Midway along a robot vacuum's wheel drive, one part takes the turn from one gear and hands it to the next, slower. It spins freely on a fixed steel pin, 2 mm thick. Heights are from the gearbox's outer face on the road wheel's side.

- Driving pinion: 12 teeth, module 0.6, shifted out by 0.3 of a module, at 13.8 centres, heights 7.1 to 14.9.
- Driven wheel: 32 teeth, module 0.7, shifted in by 0.3, at 15.4 centres, heights 7.6 to 11.
- Below, at the 13.8 centre, a wheel of 9.4 radius turns with its top at 6.3.
- Thrust faces on the housing: 7.0 and 14.9.

All teeth are at 20°. At the motor's limit this part carries 83 mN m, and it normally turns at about 530 rpm both ways. It is greased once, for 500 hours of running. We build 400,000 a year.

The centres settle the tooth counts: 34 at module 0.6 and 12 at module 0.7. Both sets belong in one moulding, which leaves no joint to slip. Acetal slides well on steel, so it needs no bush, and a 2.1 bore runs on the pin.

The large wheel has to pass over the driven wheel, whose top is at 11. It therefore sits from 11.7 to 14.8, with 0.7 between them. The pinion fills 7.1 to 11.7. That leaves 0.1 at each thrust face.

The pinion carries the higher tooth load, 83 / 4.2 = 19.8 N over 3.4 mm of shared width. With a form factor of about 0.3 that is 28 MPa, which acetal bears. It is shifted out by 0.3 of a module against undercut, and the wheel is shifted in as much.

A pocket in the wheel's free face leaves a 2 mm web, so that it cools evenly. The gates sit on the pocket's floor, below the running face.

The part in FreeCAD (millimetres):

```python
"""Second gear."""

import math
import FreeCAD as App
import Part
from FreeCAD import Vector


def polar(radius, angle):
    return Vector(radius * math.cos(math.radians(angle)), radius * math.sin(math.radians(angle)), 0)


LEAD = 0.3  # lead-in chamfers
PINION_TEETH, SHIFT, PRESSURE_ANGLE = 12, 0.3, 20  # pinions shifted out, wheels as far in
MODULES = (0.5, 0.6, 0.7, 0.8)
WHEEL_TEETH = (36, 34, 32, 29)
THINNING = 0.05  # each tooth; a mesh has twice this backlash
GEAR_BORE, GEAR_HUB_D, GEAR_RIM, GEAR_WEB = 2.1, 5.4, 1.6, 2
GEAR_2_WHEEL, GEAR_2_PINION = (11.7, 14.8), (7.1, 11.7)


def bore(z0, z1, d, lead=LEAD):
    """A hole from its mouth at z0 up to z1, with a lead-in."""
    hole = Part.makeCylinder(d / 2, z1 - z0, Vector(0, 0, z0))
    mouth = Part.makeCone(d / 2 + lead, d / 2 - 0.1, lead + 0.1, Vector(0, 0, z0))
    return hole, mouth


def root_radius(module, teeth, shift):
    return module * (teeth / 2 - 1.25 + shift)


def spline(points):
    curve = Part.BSplineCurve()
    curve.interpolate(points)
    return curve.toShape()


def toothed(module, teeth, shift):
    """The outline of an involute spur gear, with a tooth on +X."""
    pitch, pressure = module * teeth / 2, math.radians(PRESSURE_ANGLE)
    base, root, tip = pitch * math.cos(pressure), root_radius(module, teeth, shift), pitch + module * (1 + shift)
    thickness = module * (math.pi / 2 + 2 * shift * math.tan(pressure)) - THINNING

    def half(radius):
        roll = math.acos(min(base / radius, 1))
        return math.degrees(thickness / (2 * pitch) + math.tan(pressure) - pressure - math.tan(roll) + roll)

    foot = root + 0.25 * module
    radii = [foot + (tip - foot) * k / 4 for k in range(5)]
    edges = []
    for k in range(teeth):
        at, step = 360 * k / teeth, 360 / teeth
        edges += [
            spline([polar(r, at - half(r)) for r in radii]),
            Part.Arc(polar(tip, at - half(tip)), polar(tip, at), polar(tip, at + half(tip))).toShape(),
            spline([polar(r, at + half(r)) for r in reversed(radii)]),
            Part.Arc(polar(foot, at + half(foot)), polar(root, at + step / 2), polar(foot, at + step - half(foot))).toShape(),
        ]
    return Part.Face(Part.Wire(edges))


def teeth_between(levels, module, teeth, shift):
    outline = toothed(module, teeth, shift)
    outline.translate(Vector(0, 0, levels[0]))
    return outline.extrude(Vector(0, 0, levels[1] - levels[0]))


def core_out(stage, face, back, hub_d):
    """The pocket between a wheel's hub and rim, from its free face down to the web."""
    depth = face - back - GEAR_WEB
    floor = Vector(0, 0, face - depth)
    radius = root_radius(MODULES[stage], WHEEL_TEETH[stage], -SHIFT) - GEAR_RIM
    return Part.makeCylinder(radius, depth, floor).cut(Part.makeCylinder(hub_d / 2, depth, floor))


stage = 1
wheel = GEAR_2_WHEEL
pinion = GEAR_2_PINION

gear = teeth_between(wheel, MODULES[stage], WHEEL_TEETH[stage], -SHIFT)
gear = gear.fuse(teeth_between(pinion, MODULES[stage + 1], PINION_TEETH, SHIFT)).removeSplitter()
gear = gear.cut(core_out(stage, wheel[1], wheel[0], GEAR_HUB_D))
for tool in bore(pinion[0], wheel[1], GEAR_BORE):
    gear = gear.cut(tool)

result = gear
Part.show(result)
```
